Design the fitting on the fuselage's right wing root, where the drone's wing plugs on. Datum: the section's leading edge in the joint plane; distances run rearward and up.

The foam root is a cambered aerofoil, 257 mm chord, 33 thick, set 2.9° nose up. Two carbon tubes end at the joint: Ø15.3 at 40 back, 3 up; Ø13.3 at 170 back, 2 down. They carry the wing's bending.

The wing's Ø6 hook enters at 72 back, 6.3 up. A sprung slider, 11 mm wide and 2.7 thick, catches it and moves 1.5 mm vertically; its button comes out on top. A cover closes the latch from behind, on two 2.2 mm thread-cutting screws 20 apart, level with the hook and centred on it. A D-sub socket sits at 118 back, 1 down: M3 holes 47 apart, shell 39 × 8.4.

Users lift the aircraft at its balance point, 84 back, and must find it by touch. The wing may pull outward with 30 N. Outdoor use, 600 a year.

The tubes take the bending, so this rib has to locate them, hold the latch and protect the foam. I mould it in ASA, which resists sunlight, with a 1.6 mm plate and a 1.2 mm rim that reaches 11 mm in from the joint and laps the foam by 9.4 mm.

Collars with 1.4 to 1.5 mm walls reach 5 mm in from the joint. They give the glue round each tube a length to hold on and keep the two tubes at their spacing.

The hook enters a Ø6.6 hole. Behind it, 3 mm deep walls guide the slider, with bosses for the cover's screws on both sides. The 30 N goes from slider to plate and rim.

The connector's flange sits 3.5 mm behind the joint in a pan, so its screw heads stay clear of the wing. A small rounded ridge under the rim marks the balance point. Three windows lighten the plate where nothing is mounted.

CAD program (build123d, mm):

```python
"""Fuselage rib right. x runs outward from the aircraft's middle, with the joint at 126.75; y runs forward from the
section's leading edge, so that places behind it are negative; z runs up from the floor, with the leading edge at 212."""

import math
from functools import cache
from build123d import *

CHORD = 257
WING_DEPTH = 32
WING_Z = 212
INCIDENCE = 2.9
CAMBER = 0.24  # of the section's thickness
EDGE = 3  # trailing edges, as thin as the foam fills
ROOT_X = 126.75
BALANCE_Y = -84
SPARS = [(-40, 215, 15.3, 13, 911), (-170, 210, 13.3, 11, 851)]
TUBE_PLAY, TUBE_WALLS = 0.1, 2  # each tube is ground to slide in the next; its bore is 2 less than the next one's
CHANNEL_Y = -118
PLATE, RIM, PROUD, DRAFT, BORE_DRAFT, COLLAR, COLLAR_WALL = 1.6, 1.2, 0.3, 0.8, 1, 5, 1.6
RIB_WIDTH = 11
PILOT = 1.7
SCREW_BOSS = 5
ROOT_WINDOWS = [(-9, -27), (-150, -158), (-182, -208)]
WINDOW_EDGE = 4
HOOK_HOLE = 6.6
LATCH_TRAVEL = 1.5
LATCH_WALL = 3
LATCH_SCREWS = 20
SLIDER = (11, -4.3, 6.5, 2.7)  # width, foot, shoulder, thickness
STEM, BUTTON = 5, (7, 15.4, 17)  # button: width, underside, top
LATCH_SPRING = dict(wire=0.4, outer=2.8, active_coils=6, free_length=6.8, fitted_length=5.5)  # 3.5 N at rest, 6 N to let go
ROOT_LATCH = (-72, 218.3)
DSUB_B = (53, 47, 39)
DSUB_SHELL = 8.4
DSUB_SEAT = 3.5
DSUB_SUNK = DSUB_SEAT - PLATE
WING_PLUG_Z = 211
X = Vector(1, 0, 0)
Z = Vector(0, 0, 1)


def tan(degrees):
    return math.tan(math.radians(degrees))


def level(z):
    return Plane.XY.offset(z)


def side(x):
    """Sketch plane in y and z, facing +x."""
    return Plane.YZ.offset(x)


def rod(d, start, end, draft=0):
    """A round bar; with draft it narrows toward its end."""
    way = Vector(end) - Vector(start)
    plane = Plane(start, z_dir=way)
    if draft:
        return Solid.make_cone(d / 2, d / 2 - way.length * tan(draft), way.length, plane)
    return Solid.make_cylinder(d / 2, way.length, plane)


def profile(corners, grow=0):
    """A face from corners (x, y, radius) in anticlockwise order, its edges moved outward by grow."""
    points, arcs = [Vector(*c[:2]) for c in corners], []
    for k, (point, corner) in enumerate(zip(points, corners)):
        come, go = (point - points[k - 1]).normalized(), (points[(k + 1) % len(points)] - point).normalized()
        turn = math.atan2(come.cross(go).Z, come.dot(go))
        out = (come + go).normalized().cross(Z)
        point += out * (grow / math.cos(turn / 2))
        radius = max(corner[2] + grow * math.copysign(1, turn), 0) if len(corner) > 2 and corner[2] else 0
        leg, rise = radius * abs(math.tan(turn / 2)), math.copysign(radius / math.cos(turn / 2) - radius, turn)
        arcs.append((point - come * leg, point - out * rise, point + go * leg))
    edges = []
    for before, (start, middle, end) in zip(arcs[-1:] + arcs, arcs):
        if (start - before[2]).length > 1e-6:
            edges.append(Edge.make_line(before[2], start))
        if (end - start).length > 1e-6:
            edges.append(Edge.make_three_point_arc(start, middle, end))
    return Face(Wire(edges))


def both(half):
    """A whole outline from its right half, listed from the rear forward."""
    return [*half, *((-x, *rest) for x, *rest in half[::-1])]


def oblong(x0, x1, y0, y1, radius=0):
    return [(x0, y0, radius), (x1, y0, radius), (x1, y1, radius), (x0, y1, radius)]


def prism(corners, plane, depth, grow=0, draft=0):
    """An outline drawn out from a plane; with draft it narrows on its way."""
    if not draft:
        return Solid.extrude(plane * profile(corners, grow), plane.z_dir * depth)
    far = plane.offset(depth) * profile(corners, grow - abs(depth) * tan(draft))
    return Solid.make_loft([(plane * profile(corners, grow)).outer_wire(), far.outer_wire()], True)


def frame(origin, z_dir, y_dir):
    return Location(Plane(origin, Vector(y_dir).cross(Vector(z_dir)), z_dir))


def ordinate(s, depth, camber, edge):
    """Mean line and half thickness of a four-digit aerofoil at the share s of its chord."""
    half = 5 * depth * (0.2969 * math.sqrt(s) - 0.126 * s - 0.3516 * s**2 + 0.2843 * s**3 - 0.1036 * s**4) + edge * s / 2
    return camber * depth * (1 - ((s - 0.4) / (0.4 if s < 0.4 else 0.6)) ** 2), half


def foil(lay, front, back, depth, camber=0, edge=EDGE, grow=0, upto=1, swell=(0, 0)):
    """An aerofoil, grown all round, and cut off at the share upto; lay(y, height) puts its points in space."""
    def point(t):
        s = min(upto * t * t, 1)
        mean, half = ordinate(s, depth, camber, edge)
        return Vector(front + (back - front) * s, mean + math.copysign(half + swell[t < 0] * (1 - (1 - abs(t)) ** 4), t))

    points = []
    for t in (k / 14 for k in range(-14, 15)):
        out = (point(min(t + 1e-4, 1)) - point(max(t - 1e-4, -1))).normalized().cross(Z)
        grown = point(t) + out * grow
        points.append(lay(grown.X - grow * t**8, grown.Y))
    return Wire([Edge.make_spline(points, parameters=list(range(29))), Edge.make_line(points[-1], points[0])])


def chord_z(y):
    return WING_Z + y * tan(INCIDENCE)


def wing_foil(x, front=0, back=-CHORD, depth=WING_DEPTH, **more):
    return foil(lambda y, h: (x, y, chord_z(y) + h), front, back, depth, CAMBER, **more)


def wing_faces(y):
    """Height of the inner wing's lower and upper face."""
    mean, half = ordinate(-y / CHORD, WING_DEPTH, CAMBER, EDGE)
    return chord_z(y) + mean - half, chord_z(y) + mean + half


class Cap:
    """A rib or ring on the end of a foam piece: its outside, the room in it, and the zone that its rim covers."""

    def __init__(self, outline, way, depth, zone, hollow=1, rim=RIM):
        lean = depth * tan(DRAFT)
        self.zone = zone
        self.outside = Solid.make_loft([outline(PROUD + lean, 1), Pos(way * depth) * outline(PROUD, 1)], True)
        self.room = Solid.make_loft([Pos(way * PLATE) * outline(PROUD - rim, hollow), Pos(way * (depth + 1)) * outline(PROUD - rim + lean, hollow)], True)

    def shell(self):
        return (self.outside & self.zone).cut(self.room)

    def rebate(self):
        """What the foam gives up, so that its end is a tenon in the cap."""
        return self.zone.cut(self.room)


def rim_zone(edge, joint):
    """All between a joint (in x) and a rim's free edge, which runs through corners from the rear forward."""
    corners = [(joint, edge[0][1] - RIB_WIDTH * tan(BORE_DRAFT)), *edge, (joint, edge[-1][1])]
    return prism(corners if edge[0][0] > joint else corners[::-1], level(-300), 600)


def wing_cap(joint, way, edge, hollow=0.99):
    zone = rim_zone([(joint + way * x, *rest) for x, *rest in edge], joint - way)
    return Cap(lambda grow, upto: wing_foil(joint, grow=grow, upto=upto), X * way, RIB_WIDTH + 1, zone, hollow)


@cache
def root_cap(way):
    return wing_cap(ROOT_X, way, [(RIB_WIDTH, -CHORD - 4), (RIB_WIDTH, 4)])


ROOT_LATCH_AT = frame((ROOT_X, *ROOT_LATCH), -X, Z)
WING_PLUG_AT = frame((ROOT_X, CHANNEL_Y, WING_PLUG_Z), X, Z)
BACK = Rot(0, 180, 0)  # the other side of a joint


def spar_d(spar, step):
    """Outside of a spar: step 0 the cross tube, 1 the inner wing's, 2 the outer wing's."""
    return spar[3] - TUBE_WALLS * (step - 1) - TUBE_PLAY if step else spar[2]


def spar_rod(spar, d, x0, x1, draft=0):
    return rod(d, (x0, *spar[:2]), (x1, *spar[:2]), draft)


def latch_seat(floor=0):
    """Guide walls and screw bosses for a slider, on the inside of a plate."""
    width, foot, shoulder, _ = SLIDER
    well, bed = LATCH_SPRING["outer"] / 2 + 0.2, foot - LATCH_SPRING["fitted_length"]
    with BuildPart() as seat:
        with BuildSketch(level(floor)):
            add(profile(both([(well + 1.5, bed - 1.4, 1), (well + 1.5, foot - 3, 0.5), (width / 2 + 1.7, foot - 3, 1), (width / 2 + 1.7, shoulder + 1.5, 1)])))
            SlotCenterToCenter(LATCH_SCREWS, SCREW_BOSS)
        extrude(amount=PLATE + LATCH_WALL - floor, taper=DRAFT)
    return seat.part


def latch_way():
    """Room for the slider, its stem and its spring; holes for the hook and the cover's screws."""
    width, foot, shoulder, _ = SLIDER
    well, bed, low = LATCH_SPRING["outer"] / 2 + 0.2, foot - LATCH_SPRING["fitted_length"], foot - LATCH_TRAVEL
    half = [(well, bed), (well, low), (width / 2 + 0.2, low), (width / 2 + 0.2, shoulder), (STEM / 2 + 0.2, shoulder), (STEM / 2 + 0.2, BUTTON[2])]
    return [prism(both(half), level(PLATE), LATCH_WALL + 0.1, draft=-DRAFT), prism(oblong(-STEM / 2 - 0.3, STEM / 2 + 0.3, shoulder + 2, BUTTON[2]), level(PLATE + LATCH_WALL), 18, draft=-DRAFT),
            rod(HOOK_HOLE, (0, 0, -4), (0, 0, PLATE + 1)), *(rod(PILOT, (x, 0, -4), (x, 0, 6)) for x in (-LATCH_SCREWS / 2, LATCH_SCREWS / 2))]


def dsub_outline(size):
    """The recess in the joint's face that takes a connector's screws."""
    return oblong(-size[1] / 2 - 3.2, size[1] / 2 + 3.2, -DSUB_SHELL / 2 - 1.4, DSUB_SHELL / 2 + 1.4, 3)


def dsub_pan(size):
    return prism(dsub_outline(size), level(1), DSUB_SEAT - 1, PLATE, DRAFT)


def dsub_recess(size):
    return prism(dsub_outline(size), level(DSUB_SUNK), -DSUB_SUNK - 1, draft=-DRAFT)


def dsub_holes(size):
    window = oblong(-size[2] / 2 - 0.9, size[2] / 2 + 0.9, -DSUB_SHELL / 2 - 0.9, DSUB_SHELL / 2 + 0.9, 2.5)
    return [dsub_recess(size), prism(window, level(-1), DSUB_SEAT + 2), *(rod(3.4, (x, 0, -1), (x, 0, DSUB_SEAT + 1)) for x in (-size[1] / 2, size[1] / 2))]


def spar_collars(step, joint, way):
    return [spar_rod(spar, spar_d(spar, step) + 2 * COLLAR_WALL, joint + way, joint + way * COLLAR, DRAFT) for spar in SPARS]


def spar_holes(step, joint, way):
    return [spar_rod(spar, spar_d(spar, step) + 0.1, joint - way, joint + way * (COLLAR + 1), -BORE_DRAFT) for spar in SPARS]


def rib_windows(joint, spans):
    """Lightening windows in a rib's plate, which follow the wing's section."""
    def outline(front, rear):
        (front_low, front_high), (rear_low, rear_high) = wing_faces(front), wing_faces(rear)
        return [(rear, rear_low + WINDOW_EDGE, 3), (front, front_low + WINDOW_EDGE, 3), (front, front_high - WINDOW_EDGE, 3), (rear, rear_high - WINDOW_EDGE, 3)]

    return [prism(outline(*span), side(joint - PLATE - 1), 2 * PLATE + 2) for span in spans]


def placed(place, shapes):
    return [place * shape for shape in shapes]


@cache
def make_fuselage_rib_right():
    with BuildPart() as rib:
        add(root_cap(-1).shell())
        add([*spar_collars(0, ROOT_X, -1), ROOT_LATCH_AT * latch_seat(1), WING_PLUG_AT * BACK * dsub_pan(DSUB_B)])
        mark = wing_faces(BALANCE_Y)[0] + 0.2
        add(rod(3.4, (ROOT_X, BALANCE_Y, mark - 0.6), (ROOT_X - RIB_WIDTH, BALANCE_Y, mark - 0.6), DRAFT))  # the balance mark
        add([*spar_holes(0, ROOT_X, -1), *placed(ROOT_LATCH_AT, latch_way()), *placed(WING_PLUG_AT * BACK, dsub_holes(DSUB_B)), *rib_windows(ROOT_X, ROOT_WINDOWS)], mode=Mode.SUBTRACT)
    return rib.part


result = make_fuselage_rib_right()
```
